Each side of a robot's elbow is an open pan in a casting, with a belt drive on the left and cables on the right. Both need closing against oil mist and coolant, to IP67.

1. Both rims have the same outline: a 120 mm circle round the elbow axis and an 88 mm circle 117.2 mm below it, joined by tangents.
2. Six M4 threads, level with the rim, are measured across and up from the elbow axis: (±49, 0), (0, 49), (±41, −68), (0, −152) mm.
3. A sponge gasket 3.5 mm wide runs just inside the rim, outside the screws. It works at 2 mm.
4. What lies inside stands up to 8.5 mm above the rim.
5. Screw heads must not stand out.
6. Two an arm, 1,600 a year.

Outline and screws are symmetrical, so one part serves left and right, and one mould makes all 1,600. I choose glass-filled PBT, which stands up to oil and coolant and holds its shape.

The pan is 12 mm deep with a 2.5 mm wall. Its ceiling at 9.5 mm clears the contents by 1 mm. Sides and pockets are drafted, and everything pulls straight out of the mould.

The screws stand inside the gasket, so each hole is a leak unless its head seals. Every head gets a flat seat for a screw with an O-ring under it, in a pocket 5 mm deep that also hides the 4 mm head.

Under each pocket a slim stem goes down to the rim, tied to the wall by a 3 mm rib, save the lowest, which runs into the wall itself; a full boss would be thick and sink. The stem ends in a 7 mm collar that lands on metal. So the screw can be tightened down to a stop while the gasket stays at 2 mm. It must not be tightened hard: 0.8 N m puts about 1 kN on the collar's 22.6 mm², or 44 MPa, but the 3 N m usual for a steel M4 would put 166 MPa there and crush the PBT.

A plain side wall does not press the whole gasket: beside the 1.2 mm lip, it covers only 1.3 mm of the 3.5 mm width, and the other 2.2 mm stands free, so I can't count on IP67 with it. The cover therefore has a foot 2.5 mm thick over the gasket, reaching 5 mm in from the edge all round; lip, 0.1 mm of play and gasket take 4.8 mm. The side wall above it is set in by 2.5 mm, so that the foot makes no undercut.

On the right, two M4 screw heads inside stand 4 mm above the rim and come within 5 mm of the edge, where they would touch the foot. A hollow 8 mm wide clears each by 0.4 mm, and the foot still presses 3.3 mm of the gasket there. On the left the hollows do no harm.

The model, in CadQuery:

```python
"""Cheek cover."""

import math
import cadquery as cq

CLEARANCE = {3: 3.4, 4: 4.5, 5: 5.5, 6: 6.6, 8: 9}
COUNTERBORE = {3: 6, 4: 8, 5: 10, 6: 11}
DRAFT = 1.1
WALL_DRAFT = 2
SPONGE_SQUEEZED = 2
COVER_WALL, COVER_LIP, COVER_BOSS, COVER_RIB = 2.5, 1.2, 6.4, 3
COVER_STOP = 7
COVER_SEAT = 7
COVER_SET_IN = 2.5  # of the side wall, over a foot that presses the gasket's whole width


def centres(pitch, teeth, driven, driver):
    """The distance between the pulleys at which the belt is tight."""
    free = pitch * (teeth - (driven + driver) / 2) / 4
    step = pitch * (driven - driver) / (2 * math.pi)
    return free + math.sqrt(free ** 2 - step ** 2 / 2)


J3_CENTRES = centres(5, 75, 33, 23)
CHEEK_R = 60
CHEEK_LOW_R = 44
CHEEK_COVER = 12
CHEEK_EDGE = 2
CHEEK_TOP_SCREWS = ((49, 0), (0, 49), (-49, 0))
CHEEK_LOW_SCREWS = ((41, -68), (0, -152), (-41, -68))
CHEEK_HEADS, CHEEK_HEAD_ROOM = ((32.4, 40), (-36.4, 36.4)), 5  # M4 heads on the right that come close to the edge; height of the hollows for them

SCREWS = CHEEK_TOP_SCREWS + CHEEK_LOW_SCREWS
LEAN = math.asin((CHEEK_R - CHEEK_LOW_R) / J3_CENTRES)  # of the straight sides
RIB_ANGLES = (0, 90, 180, -math.degrees(LEAN), -90, 180 + math.degrees(LEAN))  # from each screw square to the wall
RIB_REACH = 10  # from a screw into the wall


def outline(inset=0):
    """The band round the two discs of the cheek, so far inside its edge."""
    r, low = CHEEK_R - inset, CHEEK_LOW_R - inset
    x, y = r * math.cos(LEAN), -r * math.sin(LEAN)
    low_x, low_y = low * math.cos(LEAN), -J3_CENTRES - low * math.sin(LEAN)
    return (
        cq.Workplane("XY")
        .moveTo(low_x, low_y)
        .lineTo(x, y)
        .threePointArc((0, r), (-x, y))
        .lineTo(-low_x, low_y)
        .threePointArc((0, -J3_CENTRES - low), (low_x, low_y))
        .close()
    )


def pan(inset, high, edge):
    return outline(inset).extrude(high, taper=WALL_DRAFT).faces(">Z").edges().fillet(edge)


def cover_outside():
    """What the mould's cavity forms: the skin with its screw pockets and windows."""
    foot = outline().extrude(SPONGE_SQUEEZED + COVER_WALL, taper=WALL_DRAFT)
    top, r = CHEEK_COVER + 1, COUNTERBORE[4] / 2
    pockets = (
        cq.Workplane("XY", origin=(0, 0, COVER_SEAT))
        .pushPoints(SCREWS)
        .circle(r)
        .extrude(top - COVER_SEAT, taper=-DRAFT)
    )
    holes = (
        cq.Workplane("XY", origin=(0, 0, -1))
        .pushPoints(SCREWS)
        .circle(CLEARANCE[4] / 2)
        .extrude(top + 1)
    )
    windows = (
        cq.Workplane("XY", origin=(0, 0, -1))
        .pushPoints(CHEEK_HEADS)
        .circle(r)
        .extrude(CHEEK_HEAD_ROOM + 1, taper=DRAFT)
    )
    return pan(COVER_SET_IN, CHEEK_COVER, CHEEK_EDGE).union(foot).cut(pockets).cut(holes).cut(windows)


def cover_room():
    """What the mould's core forms: the room inside, less its bosses, with the step for the gasket."""
    high = CHEEK_COVER - COVER_WALL
    room = pan(COVER_SET_IN + COVER_WALL, high, 0.8)
    top, floor = high + 1, COVER_SEAT - COVER_WALL
    bosses = (
        cq.Workplane("XY", origin=(0, 0, floor))
        .pushPoints(SCREWS)
        .circle(COVER_BOSS + floor * math.tan(math.radians(DRAFT)))
        .extrude(top - floor, taper=-DRAFT)
    )
    # a slimmer stem under the pocket, tied to the wall by a rib
    stems = (
        cq.Workplane("XY")
        .pushPoints(SCREWS)
        .circle(CLEARANCE[4] / 2 + COVER_WALL)
        .extrude(top, taper=-DRAFT)
    )
    room = room.cut(bosses).cut(stems)
    for (u, v), angle in zip(SCREWS, RIB_ANGLES):
        way = math.radians(angle)
        rib = (
            cq.Workplane("XY")
            .center(u + RIB_REACH / 2 * math.cos(way), v + RIB_REACH / 2 * math.sin(way))
            .slot2D(RIB_REACH + COVER_RIB, COVER_RIB, angle)
            .extrude(top, taper=-DRAFT)
        )
        room = room.cut(rib)
    gasket = outline(COVER_LIP).pushPoints(SCREWS).circle(COVER_STOP / 2).extrude(SPONGE_SQUEEZED)
    return room.union(gasket)


result = cover_outside().cut(cover_room())
```
